Side wall of a connection box behind a robot's base. It keeps fingers and splashes off the cables. With the opposite wall it also holds up the rear panel, which is not fixed to the base: about 12 kg with sockets, plugs and hanging cables.

Datum: the base's rear seat is x = 0, with x rearward; y runs from the robot's middle plane, z from the box's mid-height.

- Base seat: two M6 threads at y = 196, z = ±30. The base is 220 wide to each side.
- Rear panel: outer face at x = 201, half width 270.5, M6 nuts at y = 254, z = ±55. Its top edge turns rearward, and the bend begins at z = 83.
- Lid: underside at z = 91.
- The wall goes on before the panel, and all screws are driven from behind.
- The box needs a left and a right wall: 2,000 pieces a year in all.

Each wall bears half the panel's load, 60 N, about 200 mm behind the base: 12 N m. I leave out the lid's help. Even if the upper base screw, 120 mm above the wall's lower edge, holds this alone, it pulls with only 100 N. Over the 27 mm from screw to bend that makes 2,700 N mm, and 60 mm of the flange's height has a section modulus of 60 × 2² / 6 = 40 mm³: 68 MPa. DC01 yields at 140 MPa or more, so 2 mm sheet is enough. It is laser-cut, bent three times on a brake, tumbled and zinc-plated.

The wall runs forward outside the panel's edge, then turns in at 45° to meet the narrower base. A flange at each end lies flat on its neighbour. Both flanges point inward, and the rear one stops at y = 242, so a driver passes it to reach the base screws at y = 196.

The height is 180 mm, which leaves 1 mm under the lid. The rear flange is cut back by 8 mm at the top, to z = 82, so that it clears the panel's bend. I make the same notch at the bottom. The piece is then symmetrical about its mid-height, and turned over it serves as the other wall.

Holes of 8 mm for M6 give 1 mm of adjustment all round.

The model, in OpenSCAD:

```openscad
// Box side. Here x points forward, and the base's rear seat is at x = -384; z = 0 is the mid-height.
// The screws' heights are listed from the base's feet, 105 below that.

$fn = 96;
eps = 0.01;

BASE_BACK = -384;
BOX_BACK = -585;
BOX_Y = 275;

BOX_FRONT_SCREWS = [for (z = [75, 135]) [BASE_BACK, 196, z]];
BOX_T = 2;
BOX_MIDDLE = 105;
BOX_SIDE_H = 180;
BOX_HOLE = 8;
SIDE_NOTCH = 8;
SIDE_FOLD = [
    [BOX_BACK - BOX_T / 2, 242],
    [BOX_BACK - BOX_T / 2, BOX_Y - BOX_T / 2],
    [-436, BOX_Y - BOX_T / 2],
    [BASE_BACK - BOX_T / 2, 223],
    [BASE_BACK - BOX_T / 2, 182]
];
BOX_REAR_SCREWS = [for (v = [-55, 55]) [BOX_BACK, 254, BOX_MIDDLE + v]];

// The area within a fold whose two ends run along y, closed a margin below the lower end.
module enclosed(fold, margin) {
    first = fold[0];
    last = fold[len(fold) - 1];
    low = min(first.y, last.y) - margin;
    polygon(concat(fold, [[last.x, low], [first.x, low]]));
}

// The section of a bent sheet, with bends of radius t inside and 2 * t outside.
module folded(fold, t) {
    margin = 10 * t;
    first = fold[0];
    last = fold[len(fold) - 1];
    low = min(first.y, last.y) - 2 * margin;
    difference() {
        offset(r = 2 * t) offset(delta = -1.5 * t) enclosed(fold, margin);
        offset(r = t) offset(delta = -1.5 * t) enclosed(fold, margin);
        // the sheet's two free ends
        translate([first.x - t, low]) square([2 * t, first.y - low]);
        translate([first.x - t, low]) square([last.x - first.x + 2 * t, last.y - low]);
    }
}

difference() {
    translate([0, 0, -BOX_SIDE_H / 2])
        linear_extrude(BOX_SIDE_H) folded(SIDE_FOLD, BOX_T);

    // notches at the rear corners
    for (z = [-BOX_SIDE_H / 2 - eps, BOX_SIDE_H / 2 - SIDE_NOTCH])
        translate([BOX_BACK - SIDE_NOTCH, 0, z])
            cube([2 * SIDE_NOTCH, BOX_Y + eps, SIDE_NOTCH + eps]);

    // screw holes
    for (p = concat(BOX_REAR_SCREWS, BOX_FRONT_SCREWS))
        translate([p.x, p.y, p.z - BOX_MIDDLE])
            rotate([0, 90, 0])
                cylinder(d = BOX_HOLE, h = 8, center = true);
}
```
